A track's drive wheel is keyed to a gearbox shaft, and a single M8 screw in the shaft's end keeps it on. Something must spread the screw's force to the wheel's hub.

- The hub has a round recess, 34 mm across and 7 mm deep, with a flat floor.
- A 25 mm bore opens in the middle of that floor. Its keyway, 8 mm wide, cuts through the floor too, out to 15.8 mm from the axis. The shaft and its key end 0.5 mm below the floor.
- The screw head is 13 mm across; the screw is tightened to about 10 kN.
- On a steep bank the wheel may push outward with 900 N.
- Wet grass and grit.
- 1,200 a year are needed.

The screw head is smaller than the bore, so a plain disc has to bridge it. A diameter of 32 mm leaves 1 mm all round in the recess and rests on a ring 3.5 mm wide, broken for 8 mm by the keyway. Because the shaft ends below the floor, the disc presses on the hub and not on the shaft.

The screw's 10 kN bends the disc across its 8.4 mm hole. In 6 mm S235 the mean bending stress over that section comes to about 200 MPa, and to 230 with the keyway's gap in the seat, under the yield of 235. At the hole's edge it peaks near 400, so the steel yields a little there at the first tightening, but the whole section gives way only at about 15 kN. At 5 mm the mean would be 330, and the disc would dish at barely 11 kN. The 900 N from the bank add little beside this.

At 6 mm it also lies 1 mm below the hub's face. It is laser cut from plate, tumbled so that no burr lifts it off its seat, and zinc plated. It must not be powder coated: the coat would creep under the screw's head and on the seat, and with so short a grip much of the 10 kN would go.

The model, in CadQuery:

```python
"""Sprocket cap."""

import cadquery as cq

T_LEVER = 6
SPROCKET_RECESS_D = 34

result = (
    cq.Workplane("XY")
    .circle((SPROCKET_RECESS_D - 2) / 2)
    .circle(8.4 / 2)
    .extrude(T_LEVER)
)
```
